We need the body of a robot wrist joint, 1800 a year. It carries 36 N m at peak, above a wet coffee counter.

Datum: joint axis z crosses side-port axis x at zero.
- Output collar: 73.7 mm across, turns in the mouth, z = -51 to -48
- Reducer: 70 mm ring, seated at z = -27.5, eight M3 screws on a 64 mm circle
- Seal plate: 53 mm, in a recess 2.5 deep behind that seat
- Stator: 50 mm, z = -8 to 6
- Rear bearing: 26 x 5, z = 13 to 18
- Brake solenoid: 5 mm spigot at z = 19, radius 26, 120°; M3 lug at radius 32.9, 139.5°
- Board: 73 mm, z = 39, on three 20 mm posts, radius 32.5, at 60, 180 and 300°
- Next link: 67.9 mm spigot, 9 long, entering at x = 50.5, with eight radial M3 threads 3.3 inside the mouth: one at 24.5°, the others every 45° from 67.5° to 337.5°, counted from -z towards +y

Leads run from port to board. A cap closes the top.

The leads have to get from the side port past the motor to the board. That takes a ring-shaped room between the motor's wall and the outer wall, with a deck above and the reducer's seat below. No cutter or straight die core reaches it, so the body is cast in A356 in a metal die round a sand core. Windows in the deck and the port let the core out.

The barrel is 80 mm across. Walls of 3.5 mm stand on either side of an 8 mm room. The deck is 6 mm thick and holds the rear bearing, brake and posts; a lip stops the bearing at z = 18.

The seats along z widen towards the output end and are all turned from there, so they share one axis. The port is 78 mm outside with a 68 mm bore. The radial holes are countersunk in a step 7 mm wide and 1 mm deep. The screw heads stand 0.15 mm above its floor, under a rubber cover band that gives way to them.

The cap's rim slopes by 10°. It reaches z = 43 above the port, which is 39 high, and stays low behind for access to the board.

The model, in CadQuery:

```python
"""Wrist housing."""

import math
import cadquery as cq

BAND_W = 7
BAND_T = 1
NECK_L = 9.5
NECK_WALL = 5
COUPLING_SCREWS, COUPLING_KEY, COUPLING_Z = 8, 2, 3.3
SINK_D = 5.8
WALL, RIM_WALL, SEAT_T, DECK_T = 3.5, 2.8, 10, 6
RIM_SLANT = 10
POST_LOW = 20
PCB_BELOW_TOP = 24
BEARING_D = 26
BEARING_SEAT = BEARING_D + 0.02
LIP_R, LIP_T = 12, 1  # the rear bearing is bonded against this lip and locates the rotor
SEAL_WEB = 2.5
SEAL_LEDGE = 1.5
BRAKE_R, BRAKE_ANGLE, BRAKE_LUG = 26, 120, (5, 11)
LEAD_ANGLE = 240
SCREW_D, SCREW_CLEAR = 3, 3.4

# z runs along the joint's axis from the side port's centre, the cap is at +z, the port at +x.
r = 40  # barrel
out = 51  # output end below the port's axis
port = 50.5  # end of the side port
top = 63  # top of the cap
rim = 36  # slanted rim, on the axis
neck = 39  # radius of the side port
posts = (60, 180, 300)  # angles of the cap's screws
gear_r = 35
gear_l = 23.5
ring_screws = 8
stator_r = 25

ring_bolt_r = gear_r - 3
mouth_r = r - 3
spigot_r = neck - NECK_WALL
seat = gear_l - out
pcb = top - PCB_BELOW_TOP
deck = pcb - POST_LOW
stack_top = deck - DECK_T - 7
post_r = r - 7.5


def polar(radius, angle):
    a = math.radians(angle)
    return radius * math.cos(a), radius * math.sin(a)


def chamfered(points):
    """A closed outline of (r, z) or (r, z, chamfer), with its corners broken."""
    outline = []
    for k, p in enumerate(points):
        if len(p) == 2:
            outline.append(p)
            continue
        for q in (points[k - 1], points[(k + 1) % len(points)]):
            f = p[2] / math.dist(p[:2], q[:2])
            outline.append((p[0] + (q[0] - p[0]) * f, p[1] + (q[1] - p[1]) * f))
    return outline


def turned(points):
    return cq.Workplane("XZ").polyline(chamfered(points)).close().revolve(360, (0, 0, 0), (0, 1, 0))


def cylinder(radius, z, height):
    """An upright cylinder with its seam away from the port."""
    return cq.Workplane(cq.Plane(origin=(0, 0, z), xDir=(-1, 0, 0), normal=(0, 0, 1))).circle(radius).extrude(height)


def sector(inner, outer, facing, half, z, height):
    return (
        cq.Workplane("XY", origin=(0, 0, z))
        .moveTo(*polar(inner, facing - half))
        .lineTo(*polar(outer, facing - half))
        .threePointArc(polar(outer, facing), polar(outer, facing + half))
        .lineTo(*polar(inner, facing + half))
        .threePointArc(polar(inner, facing), polar(inner, facing - half))
        .close()
        .extrude(height)
    )


# Barrel with its slanted rim
above_rim = (
    cq.Workplane("XY", origin=(0, 0, rim))
    .transformed(rotate=(0, -RIM_SLANT, 0))
    .rect(4 * r, 4 * r)
    .extrude(2 * r)
)
body = cylinder(r, -out, out + top).faces("<Z").edges().chamfer(1).cut(above_rim)

# Side port, with the band's shoulder and the mouth
band_seat = neck - BAND_T
side_port = (
    turned([
        (0, -port), (neck, -port), (neck, -BAND_W), (band_seat, -BAND_W), (band_seat, 0, 0.3),
        (spigot_r, 0, 0.5), (spigot_r, -NECK_L), (0, -NECK_L),
    ])
    .rotate((0, 0, 0), (0, 1, 0), 90)
    .translate((port, 0, 0))
)
port_room = (
    cq.Workplane("YZ").circle(spigot_r - 1.5).extrude(port)
    .cut(cylinder(r - 0.2, -2 * r, 4 * r))
)
body = body.union(side_port).cut(port_room)

# The turned seats, from the output end to the deck: mouth, reducer, seal plate, stator, windings, rear bearing.
ledge, web = stator_r + SEAL_LEDGE, seat + SEAL_WEB
housing_bore = turned([
    (0, -out - 1), (r - 2, -out - 1), (r - 2, -out),
    (mouth_r, -out, 0.5), (mouth_r, -out + 4), (gear_r, -out + 4, 0.5),
    (gear_r, seat), (ledge, seat, 0.3), (ledge, web), (stator_r, web, 0.3),
    (stator_r, stack_top), (stator_r - 1, stack_top), (stator_r - 1, deck - DECK_T),
    (BEARING_SEAT / 2, deck - DECK_T, 0.4), (BEARING_SEAT / 2, deck - LIP_T), (LIP_R, deck - LIP_T), (LIP_R, deck),
    (r - RIM_WALL, deck), (r - RIM_WALL, top), (0, top),
])
body = body.cut(housing_bore)

# What the core leaves open round the motor: the jacket, two windows in the deck, and the way in from the port.
inner, outer = stator_r + WALL, r - WALL
rooms = (
    cq.Workplane("XY", origin=(0, 0, seat + SEAT_T))
    .circle(outer).circle(inner)
    .extrude(deck - DECK_T - seat - SEAT_T)
    .edges("%CIRCLE").fillet(2)
    .union(sector(inner + 0.3, outer - 0.3, 0, 32, deck - DECK_T - 3, DECK_T + 8))
    .union(sector(stator_r - 4, outer - 0.3, LEAD_ANGLE, 23, stack_top + 2, DECK_T + 10))
    .union(
        cq.Workplane("XY", origin=(inner + 1, 0, 0))
        .box(r + 3 - inner - 1, 18, 20, centered=(False, True, True))
    )
)
body = body.cut(rooms)

# Screws of the reducer, the cap and the brake
ring_holes = (
    cq.Workplane("XY", origin=(0, 0, seat))
    .polarArray(ring_bolt_r, 180 / ring_screws, 360, ring_screws)
    .circle(SCREW_D / 2)
    .extrude(SEAT_T + 1)
)
post_holes = (
    cq.Workplane("XY", origin=(0, 0, deck))
    .pushPoints([polar(post_r, a) for a in posts])
    .circle(SCREW_D / 2)
    .extrude(-DECK_T - 1)
)
brake = cq.Workplane("XY", origin=(0, 0, deck)).transformed(rotate=(0, 0, BRAKE_ANGLE))
brake_pin = brake.moveTo(BRAKE_R, 0).circle(5 / 2).extrude(-3.5)
brake_screw = (
    cq.Workplane("XY", origin=(0, 0, deck))
    .transformed(rotate=(0, 0, BRAKE_ANGLE))
    .moveTo(BRAKE_R + BRAKE_LUG[0], BRAKE_LUG[1])
    .circle(SCREW_D / 2)
    .extrude(-DECK_T - 1)
)
body = body.cut(ring_holes).cut(post_holes).cut(brake_pin).cut(brake_screw)

# Countersunk coupling screws round the neck
coupling_screw = turned([
    (0, 2), (SINK_D / 2, 2), (SINK_D / 2, 0), (SCREW_CLEAR / 2, (SCREW_CLEAR - SINK_D) / 2),
    (SCREW_CLEAR / 2, -NECK_WALL), (0, -NECK_WALL),
]).translate((port - COUPLING_Z, 0, band_seat))
for k in range(COUPLING_SCREWS):
    # The first screw stands a little off the even pitch, so that the links fit at one angle only.
    angle = (k + 0.5) * 360 / COUPLING_SCREWS + (COUPLING_KEY if k == 0 else 0)
    body = body.cut(coupling_screw.rotate((0, 0, 0), (1, 0, 0), 180 + angle))

result = body
```
